A status light on a robot's chest should glow evenly in cyan through an opening in a 2.5 mm plastic shell. With the middle of the opening's lower edge as datum, it is 76.2 mm wide there and 80.2 mm at the top, with rounded lower corners, and another shell's edge closes it 12.1 mm up; a circuit board of 72 × 14 mm with LEDs has to be held behind it by two 2.2 mm tapping screws, 64 mm apart and 2.1 mm above the datum, and there is 25 mm of free depth behind the shell. It works indoors, carries only the board, and 200 a year are needed.

Even light is the aim, so the piece is both window and lamp holder. Sintered PA12 scatters light by itself and can be dyed cyan, and 200 a year don't call for a mould.

The bar fills the opening with 0.1 mm of play at the sides and below and 0.4 mm under the upper shell. It is 5.5 mm deep, more than the shell's wall, so it can be bonded in at the sides and below and stand slightly proud.

Behind the face a recess of 57 × 8.5 mm thins the nylon to 1.6 mm, which lets the light through. The thicker rim round it stays darker and stiff.

Two posts of 6 mm stand 8 mm behind the bar and carry the board. The LEDs are then about 12 mm from the thin face, so their spots spread before they reach it. They must sit in a row 4 mm above the line of the screws, level with the recess's middle: on the board's own middle they would give the face's upper edge little more than half the light of its lower edge. The posts lie outside the recess and cast no shadow on it. Pilot holes of 1.8 mm, 6 mm deep, take the screws.

CAD program (build123d, mm):

```python
"""Light bar, drawn where it stands on the robot: z is the height above the floor, the front faces -y, and the middle of the opening's lower edge is at x = 0, z = 1158.9."""

from collections import namedtuple
from build123d import *

COLUMN_TOP = 912
ADAPTER_HIGH = 37
WAIST_Z = COLUMN_TOP + ADAPTER_HIGH
WAIST_THICK = 8
BELLY = [(1178, -120, 76, 126, -62, 66, 110, 10), (1136, -121, 65, 125, -62, 66, 110, 10), (1095, -117, 59, 124, -62, 65, 109, 10), (1066, -112, 56, 121, -61, 64, 107, 10), (1040, -107, 54, 107, -59, 62, 102, 10),
         (1010, -101, 52, 96, -57, 60, 96, 10), (974, -95, 50, 88, -54, 58, 89, 10), (WAIST_Z + WAIST_THICK + 0.5, -80, 44, 78, -46, 52, 78, 8)]
SHELL_GAP = 0.4
BROW = [(80, 1171), (108, 1098), (122, 1080), (140, 1071)]  # lower edge of the chest, seen from the front
LIGHT_BAR = (1164, 80, 10)
LIGHT_HOLES = 64
PITCH = {2: 0.4, 2.5: 0.45, 3: 0.5, 4: 0.7, 5: 0.8, 6: 1, 8: 1.25}
X, Y, Z = Vector(1, 0, 0), Vector(0, 1, 0), Vector(0, 0, 1)
Drilling = namedtuple("Drilling", "at along d depth kind bore sink", defaults=("through", None, 0))


def rod(d, length, at=(0, 0, 0), along=Z):
    return Solid.make_cylinder(d / 2, length, Plane(at, z_dir=along))


def block(x0, x1, y0, y1, z0, z1):
    return Solid.make_box(abs(x1 - x0), abs(y1 - y0), abs(z1 - z0), Plane((min(x0, x1), min(y0, y1), min(z0, z1))))


def outline(points, plane=Plane.XY):
    """A face through corners (u, v) or (u, v, radius)."""
    face = Face(Wire.make_polygon([p[:2] for p in points]))
    for p in points:
        if len(p) > 2:
            face = face.fillet_2d(p[2], [face.vertices().sort_by_distance(p[:2])[0]])
    return plane * face


def prism(points, axis, start, end):
    """An outline drawn out along "x" (its corners are y, z), "y" (x, z) or "z" (x, y)."""
    plane, along = {"x": (Plane.YZ, X), "y": (Plane.XZ, Y), "z": (Plane.XY, Z)}[axis]
    return Solid.extrude(outline(points, plane).translate(along * start), along * (end - start))


def oblong(u, v, long, high, corner=None):
    corner = corner or min(long, high) / 2 - 0.1
    return [(u + a * long / 2, v + b * high / 2, corner) for a, b in ((-1, -1), (1, -1), (1, 1), (-1, 1))]


def broken(profile):
    """A turned profile of (diameter, z) or (diameter, z, chamfer), as corners (radius, z)."""
    corners, out = [Vector(p[0] / 2, p[1]) for p in profile], []
    for k, p in enumerate(profile):
        here, beside = corners[k], (corners[k - 1], corners[(k + 1) % len(corners)])
        out += [here + (other - here).normalized() * p[2] for other in beside] if len(p) > 2 else [here]
    return [(round(p.X, 4), round(p.Y, 4)) for p in out]


def half_section(profile):
    return outline(broken(profile), Plane.XZ)


def turned(profile):
    return Solid.revolve(half_section(profile), 360, Axis.Z)


def drilled_depth(hole):
    return hole.depth + {"tap": 2 * PITCH.get(hole.d, 1), "ream": 0.6}.get(hole.kind, 0)


def cutter(hole):
    through = 0.2 * ("through" in hole.kind)
    top = [(0, hole.bore[1]), (hole.bore[0], hole.bore[1]), (hole.bore[0], 0), (hole.d, 0)] if hole.bore else [(0, 0.2), (hole.d, 0.2)]
    if hole.sink:
        top = [(0, 0), (hole.sink, 0), (hole.d, (hole.d - hole.sink) / 2)]
    core = {"tap": hole.d - PITCH.get(hole.d, 1), "ream": hole.d - 0.2}.get(hole.kind)
    end = [(core, -hole.depth), (core, -drilled_depth(hole)), (0, -drilled_depth(hole))] if core else [(0, -hole.depth - through)]
    return Plane(hole.at, z_dir=-Vector(hole.along)).location * turned([*top, (hole.d, -hole.depth - through), *end])


def drill(holes):
    add([cutter(h) for h in holes], mode=Mode.SUBTRACT)


def cut(*shapes):
    for shape in shapes:
        add(shape, mode=Mode.SUBTRACT)


def keep(shape):
    add(shape, mode=Mode.INTERSECT)


LIGHT_BOARD_HOLES = [Drilling(Vector(side * LIGHT_HOLES / 2, 0, 1.6), -Z, 2.4, 1.6) for side in (1, -1)]


def mirrored(points):
    return [*points, *((-p[0], *p[1:]) for p in points[::-1])]


def light_bar_outline(grow=0.0):
    z, long, high = LIGHT_BAR
    return mirrored([(long / 2 + grow, z + high / 2 + 3), (long / 2 - 2 + grow, z - high / 2 - grow, 4)])


LIGHT_Y = -108

z, _, high = LIGHT_BAR
with BuildPart() as bar:
    add(prism(light_bar_outline(), "y", BELLY[0][1] - 1.5, BELLY[0][1] + 4))
    keep(block(-50, 50, -160, 0, z - high, BROW[0][1] - SHELL_GAP))
    cut(prism(oblong(0, z + 1, LIGHT_HOLES - 7, high - 1.5, 1), "y", BELLY[0][1] + 0.1, BELLY[0][1] + 5))  # a thin face lets the light through
    add([rod(6, 9, (h.at.X, LIGHT_Y, z - 3), -Y) for h in LIGHT_BOARD_HOLES])
    drill([Drilling(Vector(h.at.X, LIGHT_Y, z - 3), -Y, 1.8, 6, "blind") for h in LIGHT_BOARD_HOLES])

result = bar.part
```
